- Closes the rear of a drawer box and sets the box's width. The box runs between bought slides in a 433 mm opening; each slide needs 12.7 to 13.5 mm.
- Datum: the centre of the part's inner face.
- The sides are 16 mm thick and 70 mm high. Each ends in three dovetails, at mid-height and 23.3 mm above and below. The tails are 9 mm long, 13.8 mm wide at the tip, flared at 14 degrees, and occupy the outer 9 mm of the side.
- A 6 mm bottom panel enters the inner face by up to 6 mm, centred 23.3 mm below the datum.
- Contents weigh 10 kg; about 25 N of this rests on the back.
- The joint should not show from behind.
- 240 a year.

The slides allow a box 406 to 407.6 mm wide, and I make the back 407 mm. It is 16 mm maple, 70 mm high, sawn and then routed lying flat, so one dovetail cutter makes all six sockets.

Each socket is 9 mm deep and stops short of the outer face, so nothing shows from behind. The flare holds the sides against a pull without relying on glue alone.

A dovetail cutter leaves a round inner end. I therefore cut a rebate 1 mm deep and 16 mm long at each end of the inner face. The side seats in it and covers the round ends, and the rebate's shoulders set the distance between the sides. Behind the sockets 16 - 1 - 9 = 6 mm of wood remains.

The bottom's groove is 6.2 mm wide and 6 mm deep. It runs straight through, since at the ends it falls inside the lowest sockets, where the tails hide it.

The model, in FreeCAD:

```python
"""Drawer back. Origin at the middle of the piece, so the brief's datum lies at y = 8. Its inner face is toward +y. The sides seat in a shallow rebate, which sets the box's width and hides the sockets' round ends"""

from math import radians, tan
import FreeCAD as App
import Part
from FreeCAD import Vector

THIN_PLY = 6
FIT = 0.2
WIDTH = 1040
STILE = 62
RAIL = 50
JAMB_X = WIDTH / 2 - STILE
OPENING_W = JAMB_X - RAIL / 2
SLIDE_GAP = 13
BOX_W = OPENING_W - 2 * SLIDE_GAP
BOX_H = 70
BOX_T = 16
TAIL_W, TAIL_L, TAIL_ANGLE, SEAT, BOTTOM_GROOVE = 14, 9, 14, 1, 6  # half-blind dovetail, routed lying flat
TAIL_NECK = TAIL_W - 2 * TAIL_L * tan(radians(TAIL_ANGLE))
TAIL_PITCH, TAIL_T = TAIL_W + TAIL_NECK - FIT, BOX_T - TAIL_W / 2
TAIL_Z = -TAIL_PITCH, 0, TAIL_PITCH
SIDES = -1, 1


def profile(end, points):
    """A face across the piece, from (y, z) points about `end`."""
    corners = [end + Vector(0, y, z) for y, z in points]
    return Part.Face(Part.makePolygon(corners + corners[:1]))


def tail(side, end):
    """A dovetail, which flares from its root at `end` and runs out through the side."""
    return profile(
        end,
        [(0, -TAIL_NECK / 2), (0, TAIL_NECK / 2), (-TAIL_L, TAIL_W / 2), (-TAIL_L, -TAIL_W / 2)],
    ).extrude(Vector(side * TAIL_T, 0, 0))


back = Part.makeBox(BOX_W, BOX_T, BOX_H, Vector(-BOX_W / 2, -BOX_T / 2, -BOX_H / 2))
for s in SIDES:
    rebate_x = s * (BOX_W - BOX_T) / 2 - BOX_T / 2
    back = back.cut(Part.makeBox(BOX_T, SEAT, BOX_H, Vector(rebate_x, BOX_T / 2 - SEAT, -BOX_H / 2)))
for s in SIDES:
    for z in TAIL_Z:
        end = Vector(s * (BOX_W / 2 - TAIL_T), BOX_T / 2 - SEAT, z)
        # half a cone, on the inward side of the tail's root
        round_end = profile(
            end, [(0, 0), (0, TAIL_NECK / 2), (-TAIL_L, TAIL_W / 2), (-TAIL_L, 0)]
        ).revolve(end, Vector(0, -s, 0), 180)
        back = back.cut(tail(s, end)).cut(round_end)

groove = Part.makeBox(
    BOX_W,
    BOTTOM_GROOVE,
    THIN_PLY + FIT,
    Vector(-BOX_W / 2, BOX_T / 2 - BOTTOM_GROOVE, TAIL_Z[0] - (THIN_PLY + FIT) / 2),
)
back = back.cut(groove)

result = back.removeSplitter()
Part.show(result)
```
